This body carries a boring head in a BT40 spindle; we need 2,000 a year. Stations run from the gauge line, positive toward the head.

- Spindle: 7:24 taper, 44.45 mm at 0, small end at -65.4.
- Pull stud at -65.4: 17 H8 pilot, M16 x 2 at least 30 deep, 15.5 kN.
- Two opposed drive slots: 16.1 wide, floors 22.6 from the axis, ending at 23.
- Gripper: 63 mm rim from 2 to 27; 60-degree groove, 10 wide at 16.6, root 53.
- Head: 64 mm shoulder at 65; 36 h5 spigot, 34 long, true to the taper within 0.01.
- Two opposed radial M12 x 1 screws at 49, a quarter turn from the slots, each loading its thread with 13 kN outward and 17 kN forward.

The cut is 2 kN at station 135, 75 mm off the axis. Coolant passes through at 20 bar. Expect 20,000 wet tool changes.

The taper must resist wear while the stud thread needs tough metal, so I choose 20MnCr5, case-hardened to 58 HRC with all threads stopped off. At this volume it is turned from bar, milled and cross-drilled, then ground after hardening.

The nose matches the head's 64 mm, leaving a 14 mm wall for the clamp threads. The socket is 38 mm deep, so the spigot has 4 mm to spare and the floor, at station 27, stays clear of the slots.

Accuracy comes from grinding, and the shape makes room for it. A 43.8 mm neck frees the wheel at the taper's large end, and reliefs of 17.6 and 37 mm lie behind the pilot and socket. Centre seats of 60 degrees in both mouths hold the body while the taper is ground.

The M16 thread runs to 35 mm deep. Its 14 mm tap drill continues into the socket, clearing chips and carrying coolant.

The model, in OpenSCAD:

```openscad
// Body.

$fn = 192;
eps = 0.1;

GAUGE_D = 44.45;
TAPER = 7 / 24;
TAPER_L = 65.4;
TAIL_CHAMFER = 0.7;
NECK_D = 43.8;
NECK_RAMP = 0.5;
NECK_FILLET = 0.6;
CENTRE_ANGLE = 60;  // seats in the mouths of pilot and socket, on which the taper is ground
FLANGE_D = 63;  // h8
FLANGE_BACK = 2;
FLANGE_FRONT = 27;
FLANGE_CHAMFER = 0.5;
GROOVE_Z = 16.6;
GROOVE_W = 10;
GROOVE_D = 53;
GROOVE_ANGLE = 60;
GROOVE_ROOT_W = GROOVE_W - (FLANGE_D - GROOVE_D) * tan(GROOVE_ANGLE / 2);
SLOT_W = 16.1;  // H12
SLOT_L = 21;
SLOT_FLOOR = 22.6;  // +0 -0.2
SLOT_CENTRE = FLANGE_BACK + SLOT_L - SLOT_W / 2;
SLOT_FILLET = 0.5;
LEAD_IN = 0.7;
LEAD_IN_FROM = 23.6;
SIDE_CHAMFER_FROM = 29.5;
END_CHAMFER_FROM = 30.4;
PILOT_D = 17;  // H8
PILOT_L = 6.5;
PILOT_MOUTH_D = 18;
PILOT_RELIEF_D = 17.6;
PILOT_DEPTH = 9;
STUD_D = 16;
STUD_PITCH = 2;
STUD_DEPTH = 35;
COOLANT_D = STUD_D - STUD_PITCH;  // the tap drill runs on into the socket
PROJECTION = 65;
NOSE_D = 64;
NOSE_BACK = 29.5;
NOSE_CHAMFER = 0.8;
RUN_OUT_D = 62.8;  // band between the ground flange and the nose
SOCKET_D = 36;  // H6
SOCKET_DEPTH = 38;
SOCKET_L = 35;  // ground length
SOCKET_MOUTH_D = 38;
SOCKET_RELIEF_D = 37;
RELIEF_ANGLE = 30;
RELIEF_FILLET = 0.5;
SCREW_D = 12;
SCREW_Z = PROJECTION - 16;
SCREW_SINK_D = 13.5;

function taper_radius(z) = (GAUGE_D + TAPER * z) / 2;

// Length of the slope that leads from one diameter to another.
function ramp(d1, d2, angle = RELIEF_ANGLE) = abs(d2 - d1) / 2 / tan(angle);

// Points of an arc about c, from angle a1 to a2.
function arc(c, r, a1, a2, n = 12) =
    [for (i = [0:n]) let (a = a1 + (a2 - a1) * i / n) c + r * [cos(a), sin(a)]];

PILOT_SEAT_L = ramp(PILOT_D, PILOT_MOUTH_D, CENTRE_ANGLE / 2);
SOCKET_SEAT_L = ramp(SOCKET_D, SOCKET_MOUTH_D, CENTRE_ANGLE / 2);

tail = -TAPER_L;
floor_z = PROJECTION - SOCKET_DEPTH;

// One end of the drive slot, standing on its floor.
module slot_end(h) {
    r = SLOT_W / 2;
    rotate_extrude()
        polygon(concat(
            [[0, 0]],
            arc([r - SLOT_FILLET, SLOT_FILLET], SLOT_FILLET, -90, 0),
            [[r, h], [0, h]]));
}

// The room of one drive slot, on the +x side.
module drive_slot() {
    rim = FLANGE_D / 2 + eps;
    half = SLOT_W / 2;

    translate([SLOT_FLOOR, 0, 0])
        rotate([90, 0, 90])
            hull()
                for (y = [-SLOT_CENTRE, SLOT_CENTRE])
                    translate([0, y, 0])
                        slot_end(rim - SLOT_FLOOR);

    // Lead-in for the spindle's key
    translate([LEAD_IN_FROM, 0, 0])
        rotate([90, 0, 90])
            linear_extrude(rim - LEAD_IN_FROM)
                polygon([
                    [-half - LEAD_IN - eps, FLANGE_BACK - eps],
                    [half + LEAD_IN + eps, FLANGE_BACK - eps],
                    [half, FLANGE_BACK + LEAD_IN],
                    [-half, FLANGE_BACK + LEAD_IN]]);

    // Chamfers along the sides and round the end
    side = rim - SIDE_CHAMFER_FROM;
    end = rim - END_CHAMFER_FROM;
    linear_extrude(SLOT_CENTRE)
        polygon([
            [SIDE_CHAMFER_FROM, -half],
            [rim, -half - side],
            [rim, half + side],
            [SIDE_CHAMFER_FROM, half]]);
    translate([END_CHAMFER_FROM, 0, SLOT_CENTRE])
        rotate([90, 0, 90])
            cylinder(r1 = half, r2 = half + end, h = end);
}

// Taper, neck, flange and nose
module outside() {
    taper_angle = atan(TAPER / 2);
    rotate_extrude()
        polygon(concat(
            [[0, tail],
             [taper_radius(tail) - TAIL_CHAMFER, tail],
             [taper_radius(tail) + TAIL_CHAMFER * sin(taper_angle), tail + TAIL_CHAMFER * cos(taper_angle)],
             [GAUGE_D / 2, 0],
             [NECK_D / 2, NECK_RAMP]],
            arc([NECK_D / 2 + NECK_FILLET, FLANGE_BACK - NECK_FILLET], NECK_FILLET, 180, 90),
            [[FLANGE_D / 2 - FLANGE_CHAMFER, FLANGE_BACK],
             [FLANGE_D / 2, FLANGE_BACK + FLANGE_CHAMFER],
             [FLANGE_D / 2, GROOVE_Z - GROOVE_W / 2],
             [GROOVE_D / 2, GROOVE_Z - GROOVE_ROOT_W / 2],
             [GROOVE_D / 2, GROOVE_Z + GROOVE_ROOT_W / 2],
             [FLANGE_D / 2, GROOVE_Z + GROOVE_W / 2],
             [FLANGE_D / 2, FLANGE_FRONT],
             [RUN_OUT_D / 2, FLANGE_FRONT + ramp(FLANGE_D, RUN_OUT_D)],
             [RUN_OUT_D / 2, NOSE_BACK - ramp(NOSE_D, RUN_OUT_D)],
             [NOSE_D / 2, NOSE_BACK],
             [NOSE_D / 2, PROJECTION - NOSE_CHAMFER],
             [NOSE_D / 2 - NOSE_CHAMFER, PROJECTION],
             [0, PROJECTION]]));
}

// Stud seat, coolant hole and socket; each ground bore has a centre seat before it and a relief behind it
module inside() {
    rotate_extrude()
        polygon(concat(
            [[0, tail - eps],
             [PILOT_MOUTH_D / 2, tail - eps],
             [PILOT_MOUTH_D / 2, tail],
             [PILOT_D / 2, tail + PILOT_SEAT_L],
             [PILOT_D / 2, tail + PILOT_L],
             [PILOT_RELIEF_D / 2, tail + PILOT_L + ramp(PILOT_D, PILOT_RELIEF_D)],
             [PILOT_RELIEF_D / 2, tail + PILOT_DEPTH],
             [STUD_D / 2, tail + PILOT_DEPTH + (PILOT_RELIEF_D - STUD_D) / 2],
             [STUD_D / 2, tail + STUD_DEPTH],
             [COOLANT_D / 2, tail + STUD_DEPTH],
             [COOLANT_D / 2, floor_z]],
            arc([SOCKET_RELIEF_D / 2 - RELIEF_FILLET, floor_z + RELIEF_FILLET], RELIEF_FILLET, -90, 0),
            [[SOCKET_RELIEF_D / 2, PROJECTION - SOCKET_L - ramp(SOCKET_D, SOCKET_RELIEF_D)],
             [SOCKET_D / 2, PROJECTION - SOCKET_L],
             [SOCKET_D / 2, PROJECTION - SOCKET_SEAT_L],
             [SOCKET_MOUTH_D / 2, PROJECTION],
             [SOCKET_MOUTH_D / 2, PROJECTION + eps],
             [0, PROJECTION + eps]]));
}

// Countersunk hole for one clamp screw, on the -y side
module screw_hole() {
    sink = (SCREW_SINK_D - SCREW_D) / 2;
    translate([0, -NOSE_D / 2, SCREW_Z])
        rotate([-90, 0, 0]) {
            cylinder(d = SCREW_D, h = NOSE_D / 2);
            translate([0, 0, -eps])
                cylinder(r1 = SCREW_SINK_D / 2 + eps, r2 = SCREW_D / 2, h = sink + eps);
        }
}

difference() {
    outside();
    inside();
    for (a = [0, 180])
        rotate([0, 0, a]) {
            drive_slot();
            // Threads for the clamp screws, a quarter turn from the slots
            screw_hole();
        }
}
```
